The underside of a drone's wing is a flat plastic skin, 0.5 mm thick, which would bulge and flutter between its supports. We want stiffeners on its inner face in the short bays between ribs. The tightest bay is 97 mm clear between ribs, and 139 mm from the main spar's web to the rear spar. Measured ahead of the trailing edge, the web's face is at 205 mm and the rear spar's at 67. Stiffeners stand at 163.5 and 112. The other short bay, at the wing's root, is 125.5 mm clear between ribs and has no rear spar; there a third stiffener stands at 45. At 3 g the air presses with about 700 Pa. Cables and a servo share the wing, so keep the height under 10 mm. The wing stands in the sun and every gram counts. One size has to serve all short bays: 1,200 a year.

At these stations, a strip 4 mm wide divides the 139 mm bay into panels of 40 to 48 mm, which is what the thin skin needs. The root bay as drawn misses that: 63 mm stay open between the strips at 112 and 45. Bulge grows with the fourth power of the width, so the skin there gives up to (63 / 48)⁴ = 3 times as much. A fourth strip must go in at 83, just clear of the sleeve for the wing's incidence pin. It leaves panels of 25 and 34 mm, and takes 240 more strips a year. I choose spruce: it is stiff for its weight, glues well and doesn't soften in the sun as the skin does.

The section is 4 mm wide and 3 high. In this bay a strip carries at most 49 mm of skin, or 0.034 N/mm at 700 Pa. Over its length the bending is 0.034 x 96² / 8 = 39 N mm, and on 6 mm³ that is 6.5 MPa, small for spruce. In the root bay the strip at 112 carries 59 mm of skin, or 0.041 N/mm. Taken over the whole bay, that is 0.041 x 125.5² / 8 = 81 N mm and 13.5 MPa, still small. At 3 mm the strip is also well under the 10 mm allowed.

The length is 96 mm, half a millimetre short of the ribs at each end in the tightest bay, so it drops in without fitting. In the root bay it stops about 15 mm short of each rib, and the skin alone bridges the gap. With no holes or bevels, it is strip stock sawn to a stop, and either end may go first. The 4 mm face is glued down; a strip laid on its side by mistake stands 4 mm high, which does no harm.

The part in FreeCAD (millimetres):

```python
"""Short stringer, drawn about the middle of its glued face, with Y along it. The table's x and y count from the trailing edge at the wing's root, X aft and Y outboard."""

import FreeCAD as App
import Part
from FreeCAD import Vector

STRINGER = (4, 3)
STRINGERS = {"Short stringer": (96, [(-163.5, 18), (-112, 18), (-45, 18), (-163.5, 332), (-112, 332)]), "Long stringer": (469, [(-163.5, 484), (-112, 484), (-163.5, 957)]),
             "Tip stringer": (396, [(-112, 1030)])}  # length, and x and y where each begins


def make_stringer(name):
    width, height = STRINGER
    length = STRINGERS[name][0]
    return Part.makeBox(width, length, height, Vector(-width / 2, -length / 2, 0))


result = make_stringer("Short stringer")
Part.show(result)
```
